- Hand screw that tightens a clamp under a tricycle's seat.
- Datum: the face that is pressed, with the screw pointing up at it.
- A loose pad, 10 mm thick, lies against that face. Its socket is 6.2 mm wide and 7.5 mm deep, with a groove for a 0.8 mm snap ring 3.5 mm from its mouth. The pad must swivel and stay on.
- The clamp's foot has an M8 thread between 56.5 and 64.4 mm below the face.
- A plastic handle takes the lower end in a socket 24 mm deep, with a 3 mm cross pin at half depth.
- The pad must drop at least 23 mm to clear the seat's skirt.
- Thrust: 1 kN. One is made a year.

Bright mild steel rod, 8 mm thick, needs only a thread, a turned point and a cross hole. It is blackened.

The length of 93 mm runs from the floor of the pad's socket, through the foot, to the floor of the handle's socket. That leaves about 7 mm between handle and foot when tight. The M8 thread covers nearly everything between handle and point, so the pad can be wound down well past the 23 mm asked.

The point is 6 mm across and 8.5 mm long, 1 mm more than the pad's socket. Its end therefore takes the thrust and the shoulder stays clear, so the pad swivels freely. A groove 2.5 mm wide and 5.2 mm across holds the snap ring with axial play, and the ring only carries the pad's weight. At the groove 1 kN gives 1,000 / 21.2 = 47 MPa.

CAD program (FreeCAD, mm):

```python
"""Clamp screw. z = 0 is its plain end, which is pinned in the handle; the pad swivels on its grooved point."""

import FreeCAD as App
import Part
from FreeCAD import Vector

PAD_SOCKET = 7.5
PAD_GROOVE_Z = 3.5
CLAMP_SCREW_D = 8
CLAMP_SCREW_L = 93
POINT_D, POINT_L, POINT_GROOVE_D, POINT_GROOVE_W = 6, 8.5, 5.2, 2.5
HANDLE_GRIP = 24
HANDLE_PIN_D = 3
POINT_GROOVE_Z = CLAMP_SCREW_L - PAD_SOCKET + PAD_GROOVE_Z


def ring(outside, inside, length):
    return Part.makeCylinder(outside / 2, length).cut(Part.makeCylinder(inside / 2, length))


groove = ring(CLAMP_SCREW_D, POINT_GROOVE_D, POINT_GROOVE_W)

screw = Part.makeCylinder(CLAMP_SCREW_D / 2, CLAMP_SCREW_L - POINT_L)
screw = screw.makeChamfer(0.8, [e for e in screw.Edges if isinstance(e.Curve, Part.Circle)])

point = Part.makeCylinder(POINT_D / 2, POINT_L, Vector(0, 0, CLAMP_SCREW_L - POINT_L))
point = point.makeChamfer(0.8, [e for e in point.Edges if e.CenterOfMass.z > CLAMP_SCREW_L - 0.01])
screw = screw.fuse(point).removeSplitter()

screw = screw.cut(groove.translated(Vector(0, 0, POINT_GROOVE_Z - POINT_GROOVE_W / 2)))

pin_hole = Part.makeCylinder(
    HANDLE_PIN_D / 2, 2 * CLAMP_SCREW_D, Vector(-CLAMP_SCREW_D, 0, HANDLE_GRIP / 2), Vector(1, 0, 0)
)
screw = screw.cut(pin_hole)

result = screw
Part.show(result)
```
